The owner lifts a pool robot's debris basket by its cover, then takes the cover off to empty it.

Requirements, with z from the basket's rim and x from its centre:

- Basket rim: 228 × 136 mm outside, corner radius 24; opening 218.8 × 126.8 mm.
- A ledge at each end of the basket reaches out to x ±114. It is 24 mm wide, and its underside lies at z −15.
- Two ribs of the robot's lid pass over the cover at z +3.1.
- It all leaves through an opening of 236 × 140 mm.
- It carries 50 N: basket, wet debris and water still draining.
- It is opened by wet fingers, after every cleaning, without tools.
- Debris must not escape round the edge.
- Yearly volume: 30,000.

The handle is sunk into the cover: two wells, each 70 × 25 mm, leave a bar 10 mm wide at the top between them. A PP cap of 80 × 20 × 3 mm is welded onto the bar, so that thumb and fingers hook under 5 mm on either side. The bar alone would not carry 50 N safely. It is smooth and widens downward by 2° a side, so at a wet friction of about 0.3 it would take a pinch of 50 / (2 × (0.3 − 0.035)) = 94 N, and many adults manage less than 80 N. With 25 N at the very edge of each overhang, the cap sees 25 × 5 / (70 × 3² / 6) = 1.2 MPa. It is moulded apart, because its overhang would lock the cover in the tool. Its ends rest on the plate, 5 mm past the wells, and it leaves 20 mm of each well open for the fingers. The cap fits between the lid's ribs, which lie at x ±60. The plate is 2.6 mm thick and stays 0.5 mm under the lid's ribs.

PP suits the hooks, because they bend at every emptying. Each reaches 1 mm under its ledge. Over an arm about 15 mm long and 2.2 mm thick, this strains it by 1.5 × 2.2 × 1 / 15² = 1.5%, if its root is solid. At 25 N each, the arm sees about 6 MPa at its catch, where it thins to 1.7 mm, and its root, of which 12 mm join the plate, about 7 MPa. Its end runs on below the catch as a finger tab.

The cover is injection moulded. The cavity reaches through a window in the plate to form each hook's catch, so no slide is needed. Hooks and windows taper together at 4°, which lets the tool halves shut cleanly.

Each window is narrower than its arm. If it were as wide, the arm would hang from the plate by two corners of 2.2 × 2.6 mm. Bending the arm by 1 mm takes about 22 N, or 330 N·mm at its root, but such corners yield in twist at about 100 N·mm. They would give at every emptying, and might crack in time. So the window is about 9 mm wide at the plate, in the middle of the 21 mm arm, and tapers to a catch 7 mm wide. About 12 mm of the root joins the plate, and its strain is at most 1.5 × 21 / 12 = 2.6%, which PP bears.

A lip 5 mm deep enters the basket with 0.3 mm of play and keeps the debris in while the cover lies flat. Under the full 50 N it needs the help of ribs. The hooks hold the cover only at its ends, 78 mm from the wells, and 25 N there would bend plate and lip alone (I about 470 mm⁴, E 1400 MPa) by 25 × 78³ / (3 × 1400 × 470) = 6 mm. The lip would then leave the basket in the middle of the long sides. So two ribs run under the plate at each end, 1.6 mm thick at the plate and 15 mm deep, from the wells to the lip. With their draft they raise I to about 4000 mm⁴ and cut the bend to 25 × 78³ / (3 × 1400 × 4000) = 0.7 mm, so the lip stays in the basket.

The part in CadQuery (millimetres), with its cap welded on:

```python
"""Basket cover, drawn where it sits in the robot: the basket's rim lies at z 190, its centre at x 0, y -230."""

import math
import cadquery as cq

DRAFT = 1
PLAY = 0.3  # between mouldings
SHUT = 4  # degrees from the pull at which cavity and core shut on each other
SIDES = (-1, 1)  # left, right
BASKET_Y, BASKET_HALF, BASKET_DEEP, BASKET_CORNER, BASKET_TOP, BASKET_WALL, BASKET_DRAFT = -230, 112, 66, 22, 190, 2.6, 1.5
BASKET_CATCH = 175
HOOK_HALF, WINDOW_HALF = 11, 5  # half widths at the top: the arm's root joins the plate on both sides of its window


def slope(degrees):
    return math.tan(math.radians(degrees))


def pad(x0, x1, y0, y1, z0, z1, draft=DRAFT, corner=0):
    """A rib or pocket with the given outline at z0, narrowing toward z1."""
    outline = cq.Sketch().rect(abs(x1 - x0), abs(y1 - y0))
    if corner:
        outline = outline.vertices().fillet(corner).reset()
    centre = ((x0 + x1) / 2, (y0 + y1) / 2, z0)
    return cq.Workplane("XY", origin=centre).placeSketch(outline).extrude(z1 - z0, taper=draft)


def finger_wells(grow=0):
    return [pad(-35 - grow, 35 + grow, BASKET_Y + s * (5 - grow), BASKET_Y + s * (30 + grow), BASKET_TOP + (1 if grow else 3), BASKET_TOP - 18 - grow, 2, 6 + grow) for s in SIDES]


def basket_hook_band(half):
    """The hooks and their windows taper alike."""
    return pad(-200, 200, BASKET_Y - half, BASKET_Y + half, BASKET_TOP + 4, BASKET_CATCH - 12, SHUT)


def hook_profile(points, half):
    """An x-z profile cut to the hook band, on both sides."""
    return (
        cq.Workplane("XZ", origin=(0, BASKET_Y, 0))
        .polyline(points)
        .close()
        .extrude(12, both=True)
        .intersect(basket_hook_band(half))
        .mirror("YZ", union=True)
    )


out, low = BASKET_HALF + 2.2, BASKET_CATCH - 0.1

cover = (
    cq.Workplane("XY", origin=(0, BASKET_Y, BASKET_TOP))
    .rect(2 * BASKET_HALF + 4, 2 * BASKET_DEEP + 4)
    .extrude(BASKET_WALL)
    .edges("|Z")
    .fillet(BASKET_CORNER + 2)
)
cover = cover.union(
    cq.Workplane("XY", origin=(0, BASKET_Y, BASKET_TOP)).rect(2 * out + 4.8, 32).extrude(BASKET_WALL)
)

# lip inside the basket's rim
inset = BASKET_WALL + PLAY
half, deep = BASKET_HALF - inset, BASKET_DEEP - inset
lip = pad(-half, half, BASKET_Y - deep, BASKET_Y + deep, BASKET_TOP, BASKET_TOP - 5, BASKET_DRAFT, BASKET_CORNER - inset)
lip = lip.cut(pad(-BASKET_HALF + 4.6, BASKET_HALF - 4.6, BASKET_Y - BASKET_DEEP + 4.6, BASKET_Y + BASKET_DEEP - 4.6, BASKET_TOP - 6, BASKET_TOP + 1, 1, BASKET_CORNER - 4.6))
cover = cover.union(lip)

for well in finger_wells(BASKET_WALL):
    cover = cover.union(well)
for s in SIDES:  # ribs from the wells to the lip
    for y in (BASKET_Y - 17.5, BASKET_Y + 17.5):
        cover = cover.union(pad(s * 36, s * (BASKET_HALF - 4), y - 0.8, y + 0.8, BASKET_TOP + 1, BASKET_TOP - 15, 0.5))
for well in finger_wells():
    cover = cover.cut(well)

# the bar's cap, moulded apart and welded on
cover = cover.union(pad(-40, 40, BASKET_Y - 10, BASKET_Y + 10, BASKET_TOP + BASKET_WALL, BASKET_TOP + BASKET_WALL + 3, DRAFT, 4))

# arms of the snap hooks, with a finger tab
arm = [(out + 0.25, BASKET_TOP), (out + 0.45, low - 9), (out + 1.9, low - 9), (out + 2.4, BASKET_TOP)]
cover = cover.union(hook_profile(arm, HOOK_HALF))

# their catches, as narrow as the windows
catch = [(out, BASKET_TOP), (out, low), (out - 1.2, low), (out - 1.2, low - 0.6), (out + 0.5, low - 6), (out + 1, low - 6), (out + 1, BASKET_TOP)]
cover = cover.union(hook_profile(catch, WINDOW_HALF))

# windows above the catches
top = BASKET_TOP + 4
window = [
    (BASKET_HALF - 0.5, low),
    (out, low),
    (out + (top - low) * slope(0.7), top),
    (BASKET_HALF - 0.5 - (top - low) * slope(SHUT), top),
]
cover = cover.cut(hook_profile(window, WINDOW_HALF))

result = cover
```
